A metal seat ring in a 4-inch ball valve needs a soft face that seals on the ball. This part is that face.

- Ball: sphere of radius 78 mm, chromed. Distances below run along the pipe from its centre.
- Groove in the seat ring: 106 to 115 mm in diameter, floor at 62.5 mm. Its outer wall is undercut to 117 mm diameter between 57.5 and 61.5 mm.
- The ring's front edge is at 54.5 mm and must never touch the ball.
- A spring presses the ring on the ball with 1,500 N; line pressure adds to that.
- The valve also throttles: part of the face then hangs over the open port, with up to 50 bar underneath it, and must not lift out.
- Process liquid up to 38 °C.
- Two per valve, 800 a year.

The face has to slide on chrome, follow the sphere and stay in its groove. Carbon-filled PTFE does the first two.

It is turned as a plain ring, 0.08 mm tight in the groove on both diameters. Pressing alone would leave it held by friction, while 50 bar under a 4.5 mm wide ring lifts with 22.5 N per mm of length. So after pressing in, it is upset at 150 °C with a ball-shaped punch, which fills the undercut with a bead 4 mm wide and 1 mm deep. At about 10 MPa shear strength the bead holds 40 N/mm.

The front stands at 53.8 mm, 0.7 mm ahead of the metal, and is dished to the 78 mm sphere. It touches the ball from about 106 to 113 mm diameter.

The part in FreeCAD (millimetres):

```python
"""Seat insert."""

import FreeCAD as App
import Part
from FreeCAD import Vector

BALL_R = 78
INSERT_BORE, INSERT_D, INSERT_FACE, INSERT_FLOOR, INSERT_TIGHT = 106, 115, 53.8, 62.5, 0.08  # the soft seat and its groove
INSERT_BEAD_D, INSERT_BEAD_W, INSERT_BEAD_Z = 117, 4, 57.5  # locks it in an undercut, so that pressure can't lift it into the port


def ring(bore, outside, height, foot=0):
    base = Vector(0, 0, foot)
    return Part.makeCylinder(outside / 2, height, base).cut(Part.makeCylinder(bore / 2, height, base))


def insert_bead():
    return ring(INSERT_D, INSERT_BEAD_D, INSERT_BEAD_W, INSERT_BEAD_Z)


result = (
    ring(INSERT_BORE - INSERT_TIGHT, INSERT_D + INSERT_TIGHT, INSERT_FLOOR - INSERT_FACE, INSERT_FACE)
    .cut(Part.makeSphere(BALL_R))
    .fuse(insert_bead())  # pressed in as a plain ring, then upset into the undercut at 150 C by a ball-shaped punch
    .removeSplitter()
)
Part.show(result)
```
